A robot's wrist tilts through a last reduction of 3.78:1, and this shaft is its small end. Take the cheek's face as zero, outward positive, in mm.

The large gear has 68 teeth of module 3 with a profile shift of −0.2, from 2 to 38, on a fixed centre distance of 129. A driving wheel sits on your shaft from 40 to 58. It has 72 teeth of module 2.5, and its bore is yours to choose. NJ205 roller bearings (25 bore, 15 wide) carry the ends. Their outer rings lie from −15 to 0 and from 60 to 75, and the shaft needs 0.4 of end float.

The tilt axis is rated at 1,000 N m and peaks at 1,900. All runs in oil. We have no gear grinder. Plan for 1,500 a year.

The ratio and centre distance fix 18 teeth of module 3. At the rated torque the teeth carry 1,000 / 3.78 / 0.027 = 9.8 kN. I estimate 1,080 MPa on the flanks, which calls for case-hardened 16MnCr5. A shift of +0.2 matches the mate and thickens the roots.

The driving wheel must pass the same torque within 18 mm. Instead of cutting a keyseat, I let the hobbed teeth run on under the wheel. For 5.5 mm their tips are ground to 58.04 as a press-fit register that centres it. Beyond that they are turned down to 55 and serve as its spline. One hobbing pass makes both.

As the flanks can't be ground after hardening, the teeth are cut 0.052 thinner. The bearing seats are ground to 25.015, and the outer shoulder stands at 59.6, which gives the end float.

The model, in build123d:

```python
"""Tilt shaft, along z with outward up. z = 0 is the wrist's middle plane, so the cheek's face, the brief's zero, lies at z = 119."""

from math import acos, asin, atan2, cos, degrees, dist, pi, radians, sin, tan
from typing import NamedTuple
from build123d import *

UP = (0, 0, 1)
FAR = (0, 1, 0)
BACK = (1, 0, 0)
STOCK = 3  # on the machined faces of castings
DRAFT = 1.5
PRESS = 0.04  # interference of a press fit
K5 = 0.015  # goes on a shaft under a bearing
SEAL_LEAD = (3.5, 6.1)
DRILL_POINT = 118


def facing(at, way, x=None):
    """The plane through a point that looks along way."""
    return Plane(origin=at, z_dir=way, x_dir=x or (FAR if abs(way[0]) > 0.99 else BACK))


def level(z):
    return facing((0, 0, z), UP)


def polar(r, angle, about=(0, 0)):
    return about[0] + r * cos(radians(angle)), about[1] + r * sin(radians(angle))


def heading(a, b):
    return degrees(atan2(b[1] - a[1], b[0] - a[0]))


def rounded(corners, inset=0):
    """An outline is a list of circles (u, v, r) that a belt runs round anticlockwise; r < 0 is a hollow.
    This gives the outline of a polygon with corners (u, v) or (u, v, radius)."""
    corners = [(*c, 0)[:3] for c in corners]
    if sum(a[0] * b[1] - a[1] * b[0] for a, b in zip(corners, corners[1:] + corners[:1])) < 0:
        corners.reverse()
    circles = []
    for k, (u, v, r) in enumerate(corners):
        come = heading(corners[k - 1], (u, v))
        turn = (heading((u, v), corners[(k + 1) % len(corners)]) - come + 180) % 360 - 180
        r = r and (max(r - inset, min(r, 3)) if turn > 0 else -max(r + inset, min(r, 3)))
        circles.append((*polar((r + inset) / cos(radians(turn / 2)), come + turn / 2 + 90, (u, v)), r))
    return circles


def oblong(u0, u1, v0, v1, r=0):
    return rounded([(u0, v0, r), (u1, v0, r), (u1, v1, r), (u0, v1, r)])


def belt(outline):
    """For each circle of an outline: where the belt meets it, the middle of its arc, where it leaves, and r."""
    ways = [heading(a, b) - degrees(asin((b[2] - a[2]) / dist(a[:2], b[:2]))) for a, b in zip(outline, [*outline[1:], outline[0]])]
    arcs = []
    for k, (u, v, r) in enumerate(outline):
        wrap = (ways[k] - ways[k - 1]) % 360 - (360 if r < 0 else 0)
        arcs.append((*(polar(r, ways[k - 1] + wrap * f - 90, (u, v)) for f in (0, 0.5, 1)), r))
    return arcs


class Seat(NamedTuple):
    """A milled round from above the plane to depth under it, round a cored hole, with a lead-in chamfer;
    far_lead is a lead-in of 30 degrees at its other end."""
    plane: Plane
    d: float
    depth: float = 0
    cored: float = 0
    above: float = 0
    lead: float = 0
    far_lead: float = 0


class Flat(NamedTuple):
    """A milled face: all within the outline is cleared from above the plane down to it."""
    plane: Plane
    outline: list
    above: float = STOCK


class Holes(NamedTuple):
    """Drilled holes; thread is the tapped depth, and sunk a counterbore (diameter, height over the plane)."""
    plane: Plane
    spots: tuple
    d: float
    depth: float
    thread: float = 0
    pitch: float = 0
    sunk: tuple = ()
    reamed: bool = False

    @property
    def drill(self):
        return round(self.d - self.pitch, 1)


class Gear(NamedTuple):
    """Involute teeth of 20 degrees from z0 to z1, one of them on +x."""
    module: float
    teeth: int
    z0: float
    z1: float
    shift: float = 0

    @property
    def radius(self):
        return self.module * self.teeth / 2

    @property
    def tip_d(self):
        return self.module * (self.teeth + 2 + 2 * self.shift)

    @property
    def backlash(self):
        return round(BACKLASH + QUENCH * self.radius, 3)


class Round(NamedTuple):
    """A turned shape: steps (diameter, z at the step's end) from start upward, outside and inside; grooves: the outside steps that a blade cuts;
    leads: the z of the edges that a seal's lip slides over."""
    start: float
    outside: tuple
    inside: tuple = ()
    edge: float = 0.5
    grooves: tuple = ()
    leads: tuple = ()


END_FLOAT = 0.4  # of a shaft between two roller bearings
FAR_CHEEK = 119
TILT_PINION = Gear(3, 18, 120, 177, 0.2)
WRIST_WHEEL = Gear(2.5, 72, 159, 177)
WRIST_BEARINGS_Z = 60  # from the cheek's face to the outer bearing's outer ring
COLLAR_END = FAR_CHEEK + WRIST_BEARINGS_Z - END_FLOAT
REGISTER, SPLINE_D = (58, WRIST_WHEEL.z0 + 6), 56  # the pinion's teeth run on, ground to a register that centres the wrist wheel, then topped as its spline
TILT_SHAFT = Round(104, ((25 + K5, FAR_CHEEK), (34, TILT_PINION.z0), (TILT_PINION.tip_d, WRIST_WHEEL.z0), (REGISTER[0] + PRESS, REGISTER[1] - 0.5), (SPLINE_D - 1, WRIST_WHEEL.z1),
                         (34, COLLAR_END), (25 + K5, COLLAR_END + 15)))


def sketch(outline, plane=Plane.XY):
    """The face inside an outline."""
    with BuildSketch() as drawn:
        if len(outline) == 1:
            with Locations(outline[0][:2]):
                Circle(outline[0][2])
        else:
            arcs = belt(outline)
            with BuildLine():
                for (meets, middle, leaves, r), following in zip(arcs, arcs[1:] + arcs[:1]):
                    if r:
                        ThreePointArc(meets, middle, leaves)
                    if dist(leaves, following[0]) > 1e-6:
                        Line(leaves, following[0])
            make_face()
    face = drawn.sketch.face()
    return plane * (face if face.normal_at().Z > 0 else -face)


def pad(plane, outline, height, edge=0, draft=DRAFT):
    """An outline raised from a plane (sunk, if height is negative), with draft and a rounded far edge."""
    with BuildPart() as raised:
        extrude(sketch(outline), abs(height), taper=draft)
        if edge:
            fillet(raised.faces().sort_by(Axis.Z)[-1].edges(), edge)
    return plane * (raised.part if height > 0 else raised.part.mirror(Plane.XY))


def prism(plane, outline, height, edge=0):
    return pad(plane, outline, height, edge, 0)


def turned(profile, plane=Plane.XY):
    """Corners (r, z) or (r, z, radius) revolved about the plane's normal."""
    with BuildPart() as body:
        revolve(sketch(rounded(profile), Plane.XZ), Axis.Z)
    return plane * body.part


def contour(shape, inside=False):
    """The points (r, z) of a turned shape's outside or inside, with its standing edges chamfered."""
    steps, sign = (shape.inside or ((0, shape.outside[-1][1]),), -1) if inside else (shape.outside, 1)
    points, z0 = [], shape.start
    for k, (d, z1) in enumerate(steps):
        for z, other, way in ((z0, k - 1, 1), (z1, k + 1, -1)):
            rise = sign * (d - steps[other][0]) / 2 if 0 <= other < len(steps) else 9
            c = min(shape.edge, rise) if d and rise > 0 and (inside or other not in shape.grooves) else 0
            wide, long = SEAL_LEAD if c and z in shape.leads and not inside else (c, c)
            points += [(d / 2 - sign * wide, z), (d / 2, z + way * long)][::way]
        z0 = z1
    return [p for p, q in zip(points, [(-1, 0), *points]) if dist(p, q) > 1e-6]


def stepped(shape):
    return turned(contour(shape) + contour(shape, True)[::-1])


def cutters(cut):
    """What a Seat, Flat or Holes takes away."""
    if isinstance(cut, Flat):
        return [prism(cut.plane, cut.outline, cut.above + 0.5)]
    r = cut.d / 2
    if isinstance(cut, Seat):
        mouth = [(r, -cut.lead), (r + cut.lead + 0.2, 0.2), (0, 0.2)] if cut.lead else [(r, cut.above + 0.5), (0, cut.above + 0.5)]
        slope = tan(radians(30))
        cone = [(0, -cut.depth - 0.2), (r + cut.far_lead + 0.2 * slope, -cut.depth - 0.2), (r, cut.far_lead / slope - cut.depth)]
        return [turned([*(cone if cut.far_lead else [(0, -cut.depth), (r, -cut.depth)]), *mouth], cut.plane)]
    core = cut.drill / 2
    profile = [(0, -cut.depth - core / tan(radians(DRILL_POINT / 2))), (core, -cut.depth)]
    profile += [(core, -cut.thread), (r, -cut.thread)] if cut.thread else []
    profile += [(r, 0), (cut.sunk[0] / 2, 0), (cut.sunk[0] / 2, cut.sunk[1] + 1), (0, cut.sunk[1] + 1)] if cut.sunk else [(r, 2), (0, 2)]
    hole = turned(profile)
    return [cut.plane.location * Pos(*spot) * hole for spot in cut.spots]


def machine(cuts):
    """Takes the machined features out of the part that is being built."""
    for kinds in ((Flat, Seat), Holes):
        if tools := [tool for cut in cuts if isinstance(cut, kinds) for tool in cutters(cut)]:
            add(tools, mode=Mode.SUBTRACT)


BACKLASH, QUENCH = 0.025, 0.001


def flank(module, teeth, shift, backlash=BACKLASH):
    """Points (radius, degrees from the tooth's middle) up an involute flank, and the root radius."""
    pitch, pressure = module * teeth / 2, radians(20)
    base, root, tip = pitch * cos(pressure), pitch + module * (shift - 1.25), pitch + module * (shift + 1)
    half = (module * (pi / 2 + 2 * shift * tan(pressure)) - backlash) / (2 * pitch) + tan(pressure) - pressure
    low = max(base, root)
    radii = [low + (tip - low) * f for f in (0, 0.12, 0.35, 0.65, 1)]
    return [(r, degrees(half - tan(acos(base / r)) + acos(base / r))) for r in radii], root


def toothed(gear):
    """The ring of tooth gaps that the hob takes out."""
    points, root = flank(gear.module, gear.teeth, gear.shift, gear.backlash)
    step = 360 / gear.teeth
    with BuildPart() as gaps:
        with BuildSketch(level(gear.z0)):
            with BuildLine():
                sides = [polar(r, a) for r, a in points], [polar(r, step - a) for r, a in points]
                Spline(*sides[0])
                Spline(*sides[1])
                floor = [polar(root, points[0][1]), polar(root, step - points[0][1])] if points[0][0] > root + 0.01 else []
                Polyline(sides[0][0], *floor, sides[1][0])
                Polyline(sides[0][-1], polar(gear.tip_d / 2 + 2, step / 2), sides[1][-1])
            make_face()
        extrude(amount=gear.z1 - gear.z0, dir=UP)
    return [Rot(0, 0, k * step) * gaps.part for k in range(gear.teeth)]


def keyseat(key):
    reach, r = (key.length - key.width) / 2, (key.width - PRESS / 2) / 2
    return Flat(key.floor, [(-reach, 0, r), (reach, 0, r)], key.sunk)


def keyway(key, z0, z1):
    return prism(level(z0), oblong(0, key.roof, -key.width / 2, key.width / 2), z1 - z0)


shape = TILT_SHAFT
gear = TILT_PINION
key = None
cuts = ()

with BuildPart() as piece:
    add(stepped(shape))
    if key and shape.inside:
        add(keyway(key, shape.start, shape.inside[0][1]), mode=Mode.SUBTRACT)
    elif key:
        machine([keyseat(key)])
    machine(cuts)
    if gear:
        add(toothed(gear), mode=Mode.SUBTRACT)

result = piece.part
```
